This plate closes the shoulder housing of a drawing robot and carries its upper shoulder bearing. Origin: shoulder axis, on the housing's rim.

- Rim: 72 (x) x 164 (y), corners R4; M2.5 threads at (-31.5, 77.5), (31.5, -77.5).
- Bearing 30 x 37 x 4, its 39 x 1 flange underneath; 50 N radial.
- Five pillars below, M2.5, with 5 mm spigots 1.2 long: (±29, ±22), (-24, 58). They carry the drive and must keep it square.
- Two flush grilles, 39 square, 2 thick, at (-16.5, -62.5) and (16.5, 62.5); M2.5 screws 30 apart, the one nearest the origin held by this plate, the others by the rim.
- Fan under the first grille: 23 mm opening; M2 screws at (-26.5, -52.5), (-6.5, -72.5).
- Sensor board below: M2 at (-8.3, 32), (-19.2, 26.9).
- A 4 mm stop pin at (-14.3, -20.5), 38 N sideways.
- A link sweeps at z = 6.
- 150 a year.

Bearing, pillars and stop pin must keep their places to hundredths, and a link passes just above. That calls for a stiff metal plate, milled from 6061 and anodised.

It is 5 mm thick, which leaves 1 mm under the link. The bearing seat, 0.02 mm under size for a press fit, and the pillar seats are cut in one set-up from below, so they stay true to each other. Two pillar seats at opposite corners fit the 5 mm spigots closely and locate the drive. The other three are 5.3 mm wide, so five spigots don't fight each other.

The grilles lie in recesses 2 mm deep that run out at the corners; 3 mm of plate remains for threads. Vents are 23 mm across, like the fan's opening. All screws from above are countersunk, because a raised head would catch the link. The pin is pressed through the full thickness, which gives it 5 mm of hold. The upper outer edge, which fingers reach, has a 0.5 mm chamfer; the lower one and the rims of the recesses, vents and bearing seat have 0.3 mm.

The model, in CadQuery:

```python
"""Housing cover."""

from math import atan2, cos, degrees, hypot, radians, sin
import cadquery as cq

TAP_DRILL = {2: 1.6, 2.5: 2.05, 3: 2.5, 4: 3.3}
CLEARANCE = {2: 2.4, 2.5: 2.9, 3: 3.4}
SINK = 2.24  # ISO 10642 head, in thread diameters
EDGE = 0.5  # chamfer on plates and links
LEAD = 0.3  # lead-in on seats and pilots
BREAK = 0.3  # chamfer on the rims of slots, recesses and openings
PRESS = 0.02
F6706 = (30, 37, 4, 39, 1)
SEAM = 0.3
HOUSING_X = 36
HOUSING_Y = 82
HOUSING_CORNER = 4
COVER_T = 5
CORNER_SCREWS = [(-31.5, 77.5), (31.5, -77.5)]
VENT_AT = (-16.5, -62.5)
VENT_PITCH = 30
GRILLE_SIZE = 39
GRILLE_T = 2
VENT_D = 23
FAN_PITCH = 20
GRILLE_HOLES = [(i * VENT_PITCH / 2, j * VENT_PITCH / 2) for i, j in ((-1, -1), (-1, 1), (1, -1), (1, 1))]
VENTS = [VENT_AT, (-VENT_AT[0], -VENT_AT[1])]
VENT_WALL_SCREWS = [(s * (VENT_AT[0] + x), s * (VENT_AT[1] + y)) for s in (1, -1) for x, y in GRILLE_HOLES[:3]]
VENT_COVER_SCREWS = [(s * (VENT_AT[0] + x), s * (VENT_AT[1] + y)) for s in (1, -1) for x, y in GRILLE_HOLES[3:]]
FAN_SCREWS = [(VENT_AT[0] + s * FAN_PITCH / 2, VENT_AT[1] - s * FAN_PITCH / 2) for s in (-1, 1)]
PILLARS = [(-29, 22), (29, -22), (-29, -22), (29, 22), (-24, 58)]  # the first two locate the drive
PILLAR_SPIGOT = 5
PILLAR_SEAT = 1.5
PILLAR_LOOSE = 5.3
STOP_R = 25
STOP_D = 4
COVER_STOP_ANGLE = 235
ENCODER_HOLES = [(8, -6), (8, 6)]
ENCODER_THREAD = 3.1
ENCODER_DRILL = 3.9
OUTER_ENCODER = (24.5, 115)


def polar(r, angle, about=(0, 0)):
    return (about[0] + r * cos(radians(angle)), about[1] + r * sin(radians(angle)))


def turned_by(points, angle, to=(0, 0)):
    return [polar(hypot(x, y), degrees(atan2(y, x)) + angle, to) for x, y in points]


def rounded_square(size, r):
    return cq.Sketch().rect(size, size).vertices().fillet(r)


OUTER_ENCODER_SCREWS = turned_by(ENCODER_HOLES, OUTER_ENCODER[1], polar(*OUTER_ENCODER))
COVER_STOP = polar(STOP_R, COVER_STOP_ANGLE)

# a grille's recess runs out at a corner of the cover
RECESS_SIZE = 1.5 * GRILLE_SIZE + SEAM
RECESS_AT = [tuple(side * (c - GRILLE_SIZE / 4 + SEAM / 2) for c in VENT_AT) for side in (1, -1)]

# plate, with the workplane on its top face
cover = (
    cq.Workplane("XY", origin=(0, 0, COVER_T))
    .rect(2 * HOUSING_X, 2 * HOUSING_Y)
    .extrude(-COVER_T)
    .edges("|Z")
    .fillet(HOUSING_CORNER)
    .faces(">Z")
    .edges()
    .chamfer(EDGE)
    .faces("<Z")
    .edges()
    .chamfer(BREAK)
)

# grille recesses and their rims
cover = (
    cover.pushPoints(RECESS_AT)
    .placeSketch(rounded_square(RECESS_SIZE, HOUSING_CORNER))
    .cutBlind(-GRILLE_T)
    .pushPoints(RECESS_AT)
    .placeSketch(rounded_square(RECESS_SIZE + 2 * BREAK, HOUSING_CORNER + BREAK))
    .cutBlind(-BREAK, taper=45)
)

# bearing seat and vents
cover = (
    cover.pushPoints([(0, 0)])
    .hole(F6706[1] - PRESS)
    .pushPoints(VENTS)
    .hole(VENT_D)
    .edges("%CIRCLE")
    .filter(lambda e: e.radius() > 10)
    .chamfer(BREAK)
)

# screw holes and the stop pin
cover = (
    cover.pushPoints(CORNER_SCREWS + PILLARS)
    .cskHole(CLEARANCE[2.5], SINK * 2.5, 90)
    .pushPoints(VENT_WALL_SCREWS)
    .hole(CLEARANCE[2.5])
    .pushPoints(VENT_COVER_SCREWS)
    .hole(2.5)
    .pushPoints(FAN_SCREWS)
    .hole(2)
    .pushPoints([COVER_STOP])
    .hole(STOP_D - PRESS)
)

# pillar seats and encoder threads, from below
cover = (
    cover.copyWorkplane(cq.Workplane("XY"))
    .pushPoints(PILLARS[:2])
    .circle(PILLAR_SPIGOT / 2)
    .cutBlind(PILLAR_SEAT)
    .faces("<Z")
    .edges("%CIRCLE")
    .filter(lambda e: abs(e.radius() - PILLAR_SPIGOT / 2) < 0.01)
    .chamfer(LEAD)
    .pushPoints(PILLARS[2:])
    .circle(PILLAR_LOOSE / 2)
    .cutBlind(PILLAR_SEAT)
    .pushPoints(OUTER_ENCODER_SCREWS)
    .circle(2 / 2)
    .cutBlind(ENCODER_THREAD)
    .pushPoints(OUTER_ENCODER_SCREWS)
    .circle(TAP_DRILL[2] / 2)
    .cutBlind(ENCODER_DRILL)
)

result = cover
```
